Along each side of a microscope's upright focus slide, one of these holds the slide to a flat pad on the frame, and it must be possible to reset it as the guide wears. From the guide's centre line and the pad, the slide's 60 degree flank runs from 26.4 mm out at 1 mm height to 22.4 mm out at 8 mm; the pad ends 39 mm out and is 90 mm long, with M3 threads 33 mm out, 22 and 62 mm above its lower end. The slide, of hard-anodised aluminium, travels 26.4 mm in grease; at worst its rack pushes it off the pad with 250 x tan 20° = 91 N, 8.5 mm below the pad, and 25 N of stage hangs 113 mm in front, while it rocks on its top end 71 mm above the pad's lower end; yearly need 4,000.

The lower end of the gib takes the load. It lies 60 mm under the point on which the slide rocks, so the two gibs together hold (91 x 80 + 25 x 113) / 60 = 168 N, or 84 N each. The 60 degree flank turns that into 84 x 1.73 = 145 N sideways. The lower M3 screw takes 145 x 51 / 40 = 185 N of that. Tightened to an assumed 2,000 N, at a friction of 0.15, it grips with 300 N.

Their holes are 3.4 mm wide. A fitter loosens the screws, pushes the gib up to the slide by up to 0.2 mm either way, and tightens them, with no further parts.

I mill it from brass C360, which cuts freely and runs well on hard anodising. It is 62 mm long and 7 mm thick. The holes lie 11 mm from each end, so the same piece turned end for end fits the other side. The overhanging edge ends in a 1 mm flat, as a sharp one would dent.

The model, in OpenSCAD:

```openscad
// Focus gib, in place on the microscope: X = 0 is the guide's centre line,
// the pad lies at Y = 113 and its lower end at Z = 78.

$fn = 96;

FILM = 0.01;
GUIDE_Y = 113;
GUIDE_W = 54;
BEVEL = tan(30);  // the slide's flank stands at 60 degrees to the pad

thickness = 7;
lip = 6;  // height of the dovetail flank
z0 = 89;
z1 = 151;

screw = 3;
hole_x = 33;
hole_z = [100, 140];

edge = GUIDE_W / 2 + 2 * FILM;
eps = 0.5;

// Clearance holes for the screws into the frame
module gib_holes() {
    for (z = hole_z)
        translate([hole_x, GUIDE_Y + thickness + eps, z])
            rotate([90, 0, 0])
                cylinder(d = screw + 0.4, h = thickness + 2 * eps);
}

module gib() {
    difference() {
        translate([0, GUIDE_Y, z0])
            linear_extrude(z1 - z0)
                polygon([
                    [edge, 0],
                    [38, 0],
                    [38, thickness],
                    [edge - lip * BEVEL, thickness],
                    [edge - lip * BEVEL, lip]
                ]);
        gib_holes();
    }
}

gib();
```
